This plate closes the open side of a waveguide feed and carries the 0.9 kg magnetron that launches 2455 MHz into it.

Datum: the antenna's axis, x along the guide toward its closed end, z up. The guide is 86 mm high inside. Its floor and top are 1.5 mm sheets whose edges end flush at the open side, at z = ±43 to ±44.5. The end wall's inside is at x = 20 and its outside at x = 21.5. At x = -69 the guide runs into a round ring. All of these are stainless and need a tight joint to the plate.

The magnetron comes from outside. Its flange is 50 x 115 mm, upright, with 4.5 mm holes at x = ±17.5, z = ±52. The antenna is 16 mm thick and needs a 30 mm opening. The guide's inside can't be reached once it is closed, and the magnetron must be replaceable. We build 200 a year.

Two jobs meet in one flat piece: a wall for the guide and a flange for the magnetron. I make it from 1.5 mm 304, like the sheets it is welded to, and laser-cut it in one outline with no bends.

The guide's part is 89 mm high, so it covers the edges of floor and top and can be welded along them. Round the antenna the outline widens to the magnetron's own 50 x 115 mm. The four fastening points at z = ±52 then lie outside the guide, 5.5 mm clear of the floor and top sheets, and disturb neither the wave nor the welds.

The four holes are 4 mm, for M4 self-clinching studs pressed in before welding. Their centres lie only 5.5 mm from the plate's upper and lower edges, about 1.5 mm less than such studs need in a plain press, where the edges would bulge and the studs lose hold. The plate can't grow by that much, since the case lies only 1 mm above it. I therefore have the studs pressed in a fixture with stops that bear on both edges and keep them from bulging. The magnetron then goes on and off with nuts from outside, and nobody has to hold screw heads behind the plate. The central hole is 30 mm, which leaves 7 mm round the antenna.

CAD program (CadQuery, mm):

```python
"""Launch plate.

The antenna's axis lies at x = 146, z = 139. The plate's inner face is at y = 21.5, and the magnetron comes from +y.
"""

import cadquery as cq

SKIN = 1.5
CAVITY_Z, GUIDE_H, GUIDE_W = 96, 86, 43  # the feed has the bore of a WR340 guide
CAVITY_TOP = CAVITY_Z + GUIDE_H + SKIN
GUIDE_Z = CAVITY_Z + GUIDE_H / 2
FEED_X, ANTENNA_X, ANTENNA_HOLE = (77, 166), 146, 30
MAGNETRON_STUDS = [(ANTENNA_X + x, GUIDE_Z + z) for x in (-17.5, 17.5) for z in (-52, 52)]
MAGNETRON_EARS = (50, 115)


def along_y(y):
    """The xz plane at y."""
    return cq.Workplane("XZ", origin=(0, y, 0))


plate = (
    along_y(GUIDE_W / 2)
    .moveTo(FEED_X[0], CAVITY_Z - SKIN)
    .rect(ANTENNA_X - FEED_X[0], CAVITY_TOP - (CAVITY_Z - SKIN), centered=False)
    .extrude(-SKIN)
)
ears = (
    along_y(GUIDE_W / 2)
    .moveTo(ANTENNA_X, GUIDE_Z)
    .rect(*MAGNETRON_EARS)
    .extrude(-SKIN)
    .edges("|Y")
    .fillet(4)
)
antenna_hole = along_y(GUIDE_W / 2).moveTo(ANTENNA_X, GUIDE_Z).circle(ANTENNA_HOLE / 2).extrude(-SKIN)
# the studs are pressed in with the upper and lower edges backed
stud_holes = along_y(GUIDE_W / 2).pushPoints(MAGNETRON_STUDS).circle(4 / 2).extrude(-SKIN)

result = plate.union(ears).cut(antenna_hole).cut(stud_holes)
```
